An optional crank goes on the rear of a tailstock's handwheel for quick winding. This piece joins the wheel to the crank's handle.

All sizes are from the wheel's axis. An M10 socket screw, head 16 mm across, clamps the piece there. An M4 screw at 33 mm drives the wheel. Both seats lie in one plane, and the wheel's rim ends at 40.5 mm. The handle is an 8 mm rod with an M8 end, held by a nut on each side, up to 15 mm across corners; it must stand beyond the rim. The table is 85 mm below the axis, and the piece must clear it by 15 mm.

A careless operator pulls 100 N at the handle's far end, 67 mm out from the piece. The M4 x 12 screw needs 9 mm of thread in the wheel. 300 a year.

All three fixings lie in one plane, so a flat bar is enough. It is laser cut from 3 mm S355, tumbled and blackened. 3 mm also leaves the M4 screw its 9 mm of thread.

The handle hole sits at 61 mm. The rounded tip then reaches 67.5 mm and clears the table by 17.5 mm.

The arm tapers from 16 mm at the hub end to 13 mm at the tip. The wide end keeps 2.6 mm of steel beside the 10.5 mm hole. The smallest hole, 4.3 mm, is larger than the plate's thickness, which suits the laser.

The handle's leverage is the weak point. 100 N at the handle's end gives 6.9 N m, about 200 N/mm2 in shear in the free part beyond the rim, and S355 yields at about 205. Pulled along the arm instead, the plate bends to about 340 N/mm2, against a yield of 355. It should hold, but only just, so I want it tested. A pull at mid-handle gives about half.

The model, in FreeCAD:

```python
"""Crank arm."""

import FreeCAD as App
import Part
from FreeCAD import Vector

CRANK_R = 61
CRANK_SCREW = 10
DRIVE_R = 33
DRIVE_SCREW = 4
ARM_T, ARM_TIP, ARM_TAIL, ARM_CORNER = 3, 13, 8.5, 1.5
ARM_W = 16  # wider at the large hole, so that the laser leaves a web
HANDLE_D = 8
CLEAR = {4: 4.3, 6: 6.6, 8: 8.4, 10: 10.5}
ARM_HOLES = [(0, CRANK_SCREW), (DRIVE_R, DRIVE_SCREW), (CRANK_R, HANDLE_D)]

sides = Part.makePolygon([
    Vector(CRANK_R, ARM_TIP / 2, 0),
    Vector(-ARM_TAIL, ARM_W / 2, 0),
    Vector(-ARM_TAIL, -ARM_W / 2, 0),
    Vector(CRANK_R, -ARM_TIP / 2, 0),
])
tip = Part.Arc(
    Vector(CRANK_R, -ARM_TIP / 2, 0),
    Vector(CRANK_R + ARM_TIP / 2, 0, 0),
    Vector(CRANK_R, ARM_TIP / 2, 0),
).toShape()
arm = Part.Face(Part.Wire(sides.Edges + [tip])).extrude(Vector(0, 0, ARM_T))

# upright edges at the tail
corners = [
    e for e in arm.Edges
    if e.CenterOfMass.x < -ARM_TAIL + 0.01 and abs(e.CenterOfMass.y) > ARM_W / 4
]
arm = arm.makeFillet(ARM_CORNER, corners)

for x, screw in ARM_HOLES:
    arm = arm.cut(Part.makeCylinder(CLEAR[screw] / 2, ARM_T + 2, Vector(x, 0, -1)))

result = arm
Part.show(result)
```
